Two of these pieces, one at each end of a carriage, hang a 23 kg sliding door on its wheels; one shape serves both ends, 4,000 a year. Take the inner wheel's axis as the datum, in mm. The outer wheel's axis lies 52 outward at the same height; the wheels are 46 across, and their middles run 12.5 behind the carriage's back face on 8 mm axles. The carriage is 4 thick, ends 43 below the axes, and has four 5.5 holes in a 26 square centred 77 below the datum. A closer's wire ends at an M5 screw, 64 outward and 22 up, and an earth lead at an M4 screw 38 up. Fixed stops pass 7 behind the carriage's back face, and the ceiling is 55 up. A hard push can put 565 N on one wheel.

With 7 between the carriage and the stops, a flat plate of 5 mm S235 fits and passes the stops with 2 to spare. It is laser cut, tapped and zinc plated. Being flat, it turns round for the other end, so that both outer wheels reach outward.

A stem 44 wide runs down to the carriage, and a head 96 long carries both axles. With 565 N acting 10 from the plate's middle, the stem bends by 5.65 N·m. Across a row of bolt holes its modulus is 34 x 25 / 6 = 142 mm³, so this bending alone gives 40 MPa.

The four carriage holes are tapped M5. Screws 8 long pass 4 of carriage and end inside the plate, so no tips or nuts reach the stops. The axles are riveted into 7 mm holes, where the carriage no longer covers the front.

A 16 wide lug rises for the earth lead's M4 thread, and an M5 thread near the outer end takes the wire.

CAD program (CadQuery, mm):

```python
"""Trolley."""

import cadquery as cq

AXLE_T = 5
LEAF_H = 2000
LEAF_Z = 52
LEAF_TOP = LEAF_Z + LEAF_H
GROUP_Z = 37
GROUP_PITCH = 26
TRACK_Z = 2166
WHEEL_PITCH = 52
TROLLEY_TOP, TROLLEY_WAIST, STEM_W = 31, 20, 44
BOLTS_Z = LEAF_TOP + GROUP_Z - TRACK_Z
RIVET_HOLE = 7
EYE_X = 64
EYE_Z = 22
LUG_W, LUG_Z = 16, 38
GROUP = [(x * GROUP_PITCH / 2, z * GROUP_PITCH / 2) for x in (-1, 1) for z in (-1, 1)]

plate = [
    (-STEM_W / 2, BOLTS_Z - STEM_W / 2),
    (STEM_W / 2, BOLTS_Z - STEM_W / 2),
    (STEM_W / 2, -TROLLEY_WAIST),
    (STEM_W / 2 + WHEEL_PITCH, -TROLLEY_WAIST),
    (STEM_W / 2 + WHEEL_PITCH, TROLLEY_TOP),
    (LUG_W / 2, TROLLEY_TOP),
    (LUG_W / 2, LUG_Z + LUG_W / 2),
    (-LUG_W / 2, LUG_Z + LUG_W / 2),
    (-LUG_W / 2, TROLLEY_TOP),
    (-STEM_W / 2, TROLLEY_TOP),
]

trolley = (
    cq.Workplane("XZ")
    .polyline(plate)
    .close()
    .extrude(AXLE_T / 2, both=True)
    .edges("|Y")
    .fillet(4)
)

front = cq.Workplane("XZ", origin=(0, -AXLE_T / 2, 0))
trolley = (
    trolley.copyWorkplane(front)
    .pushPoints([(0, 0), (WHEEL_PITCH, 0)])
    .hole(RIVET_HOLE)
)
trolley = (
    trolley.copyWorkplane(front)
    .pushPoints([(x, BOLTS_Z + z) for x, z in GROUP] + [(EYE_X, EYE_Z)])
    .hole(5)
)
trolley = trolley.copyWorkplane(front).pushPoints([(0, LUG_Z)]).hole(4)

result = trolley
```
